- The replaceable cutting edge of a demolition grapple's shell. It meets its opposite edge to edge, scrapes over concrete and picks up beams.
- Mounting: a 20 mm lip, 850 mm wide, which begins 50 mm above the cutting edge and ends 215 mm above it. From there the shell's side plates rise to the level of the blade's outer face. It has eight round 22 mm holes for M20 bolts, 106 mm apart, in a row 104 mm above the cutting edge.
- Load: normally 36 kN along the edge; at worst 80 kN on 100 mm of it, square to the face.
- Nothing may stand out from the outer face, where rubble slides.
- A driver changes it in the yard with one spanner, from inside the shell.
- It should wear as long as possible before it is scrapped. 600 a year, plus spares.

The edge overhangs the lip by 50 mm, so the worst load from outside bends it with 80 × 50 = 4,000 N m. Over 100 mm of 25 mm plate that is 4,000,000 / (100 × 25² / 6) = 384 MPa. From inside, as when it grips a beam, the load prises the blade off the lip, and the lever reaches to the bolts: 80 × 104 = 8,320 N m. By there it has spread over about two bolt pitches, 212 mm, of which two 40 mm countersinks leave 132 mm: 8,320,000 / (132 × 25² / 6) = 605 MPa. Structural steel S355 would yield; wear steel of 450 HB, which yields above 1,000 MPa, does not, and it lasts longer against concrete.

The bolt row lies 104 mm from the edge, so a height of 208 mm puts it exactly in the middle. Both long edges are bevelled alike, 8 mm on each face, and leave a 9 mm land. When one edge is worn, the blade is turned end for end and used again.

The holes are square, 22 mm, with a 40 mm countersink on the outer face. Plough bolts sit flush there and cannot turn, so one spanner on the nut is enough. All of it is cut from flat plate, with only countersinking and bevelling to follow.

The model, in CadQuery:

```python
"""Blade. Reversible: both long edges are bevelled, and the bolts lie on its middle."""

import cadquery as cq

SHELL_W = 850
BLADE_H, BLADE_T, BLADE_BEVEL = 208, 25, 8
BLADE_BOLTS = [106 * (k - 3.5) for k in range(8)]
BLADE_SINK, BLADE_HOLE, BLADE_HOLE_R = 40, 22, 2
FIT_GAP = 0.5

BLADE_SPOTS = [(w, BLADE_H / 2) for w in BLADE_BOLTS]

square_holes = (
    cq.Workplane("XY")
    .pushPoints(BLADE_SPOTS)
    .rect(BLADE_HOLE, BLADE_HOLE)
    .extrude(BLADE_T)
    .edges("|Z")
    .fillet(BLADE_HOLE_R)
)

blade = (
    cq.Workplane("XY")
    .box(SHELL_W, BLADE_H, BLADE_T, centered=(True, False, False))
    .edges("|X")
    .chamfer(BLADE_BEVEL)
    .faces("<Z")
    .workplane(origin=(0, BLADE_H / 2, 0))
    .pushPoints([(w, 0) for w in BLADE_BOLTS])
    .cskHole(BLADE_HOLE - FIT_GAP, BLADE_SINK, 90)
    .cut(square_holes)
)

result = blade
```
